Design the shaft for a drone's direct-drive outrunner motor; 400 a year. Datum is the face that carries the motor's bell, z up toward the propeller.

Above it lie the bell's 3 mm seat and the 6 mm propeller hub, both with a 16 mm centre bore and four 5.5 mm holes on a 38 mm circle. Below are two bearings, 17 x 35 x 10 mm, with inner rings 22.8 mm outside. The upper one's top is at z -17, the lower one's bottom at z -81, with a loose spacer between. A fixed lip of 31 mm bore ends at z -15. Under the lower bearing 7 mm is free.

Half the motors hang upside down, so the shaft must be held both ways. Thrust is up to 660 N, and tilting moment 30 N m at 3,700 rpm. Drive torque goes from bell to hub directly. Wet and dusty.

With no drive torque in the journal, bending sets its size. The bearings fix 17 mm outside, and I bore it 12 mm for 64 mm from the top, which saves 57 g a motor. A rubber plug shuts the bore against rain. The section modulus is then 363 mm³, and 30 N m gives 83 MPa, easy for tempered 42CrMo4 but for one corner. The bending reverses with every half turn and peaks where the journal meets the collar. No wheel grinds into a sharp corner there, and cracks would start in it. So the journal has an undercut against the collar, 2 mm wide and 0.2 mm deep with a 0.4 mm radius, which clears the bearing's own 0.3 mm corner. Its other end runs out at 15°, so as not to make a second sharp step. That leaves 327 mm³ and 92 MPa, or about 210 MPa with a notch factor of 2.3. The turned steel endures some 300 MPa when bare, so it holds, but nickel can take up to half of that. The undercut must therefore be cut after nickelling.

A 49 mm flange, 5.5 mm thick, carries the bell, with four M5 threads on the 38 mm circle. A 7 mm high spigot of 15.97 mm centres the bell and 4 mm of the hub. Below the flange a 22 mm collar passes the fixed lip and stops the upper inner ring.

The lower end has an M6 thread and stops 0.5 mm inside the bearing, so a washer there clamps the rings and not the shaft. The shaft is turned and nickelled against rust, then the undercut is cut, and the journal is ground last for a tight fit. That bares the steel of both, so they are oiled before they go into the bearings; rings, spacer and washer then cover them.

The model, in CadQuery:

```python
"""Rotor shaft. The datum, the face that carries the bell, lies at z 165 here."""

import math
import cadquery as cq

PITCH = {3: 0.5, 4: 0.7, 5: 0.8, 6: 1, 8: 1.25}
LEAD_IN = 0.5
CASE_TOP = 86
PILOT_DEPTH = 2.2
BEARING_PLAY = 0.2
BEARING_BORE = 17
BEARING_W = 10
COLLAR_D = 22
BEARING_Z = (CASE_TOP - PILOT_DEPTH + BEARING_PLAY, 138)
BELL_TOP = 168
BELL_SEAT_T = 3
SHAFT_FLANGE_D, SHAFT_FLANGE_T, SPIGOT_D, SPIGOT_H, SHAFT_HOLLOW = 49, 5.5, 16, 7, (12, 64)
JOURNAL_D = BEARING_BORE + 0.01
SHAFT_THREAD = 15
SHAFT_CENTRE = 8
UNDERCUT_W, UNDERCUT_DEPTH, UNDERCUT_R, UNDERCUT_RUNOUT = 2, 0.2, 0.4, 15  # of the journal, against the collar; cut after nickelling
HUB_PCD = 38


def blind_thread(plane, d, depth):
    """A tapped hole down from the plane, with the tap drill's run-out."""
    thread = cq.Workplane(plane).circle(d / 2).extrude(-depth)
    drill = cq.Workplane(plane).circle((d - PITCH[d]) / 2).extrude(-(depth + 2 * PITCH[d]))
    return thread.union(drill)


def section(points):
    """The half section, of (radius, z), of a round piece."""
    return cq.Workplane("XZ").polyline(points).close()


BELL_SEAT = BELL_TOP - BELL_SEAT_T
SHAFT_END, SHAFT_TOP, SPIGOT_R = BEARING_Z[0] + 0.5, BELL_SEAT + SPIGOT_H, (SPIGOT_D - 0.03) / 2
COLLAR_FACE, UNDERCUT_FLOOR = BEARING_Z[1] + BEARING_W, JOURNAL_D / 2 - UNDERCUT_DEPTH
UNDERCUT = [(JOURNAL_D / 2, COLLAR_FACE - UNDERCUT_W), (UNDERCUT_FLOOR, COLLAR_FACE - UNDERCUT_W + UNDERCUT_DEPTH / math.tan(math.radians(UNDERCUT_RUNOUT))), (UNDERCUT_FLOOR, COLLAR_FACE)]
SHAFT_STEM = [(JOURNAL_D / 2 - LEAD_IN, SHAFT_END), (JOURNAL_D / 2, SHAFT_END + 1), *UNDERCUT, (COLLAR_D / 2, COLLAR_FACE),
              (COLLAR_D / 2, BELL_SEAT - SHAFT_FLANGE_T), (SHAFT_FLANGE_D / 2, BELL_SEAT - SHAFT_FLANGE_T), (SHAFT_FLANGE_D / 2, BELL_SEAT)]
SHAFT_SPIGOT = [(SPIGOT_R, BELL_SEAT), (SPIGOT_R, SHAFT_TOP - LEAD_IN), (SPIGOT_R - LEAD_IN, SHAFT_TOP)]

shaft = section([(0, SHAFT_END), *SHAFT_STEM, *SHAFT_SPIGOT, (0, SHAFT_TOP)]).revolve(360, (0, 0), (0, 1))

# the undercut's corner at the collar, where the bending peaks
shaft = (
    shaft.edges("%CIRCLE")
    .filter(lambda e: abs(e.radius() - UNDERCUT_FLOOR) < 0.01)
    .edges(">Z")
    .fillet(UNDERCUT_R)
)

hollow = cq.Workplane("XY", origin=(0, 0, SHAFT_TOP)).circle(SHAFT_HOLLOW[0] / 2).extrude(-SHAFT_HOLLOW[1])
end_plane = cq.Plane(origin=(0, 0, SHAFT_END), xDir=(1, 0, 0), normal=(0, 0, -1))
centre = section([
    (0, SHAFT_END),
    (SHAFT_CENTRE / 2, SHAFT_END),
    (0, SHAFT_END + SHAFT_CENTRE / 2 / math.tan(math.radians(30))),
]).revolve(360, (0, 0), (0, 1))
hub_holes = (
    cq.Workplane("XY", origin=(0, 0, BELL_SEAT))
    .polarArray(HUB_PCD / 2, 45, 360, 4)
    .circle(5 / 2)
    .extrude(-SHAFT_FLANGE_T)
)

result = (
    shaft.cut(hollow)
    .cut(blind_thread(end_plane, 6, SHAFT_THREAD))
    .cut(centre)
    .cut(hub_holes)
)
```
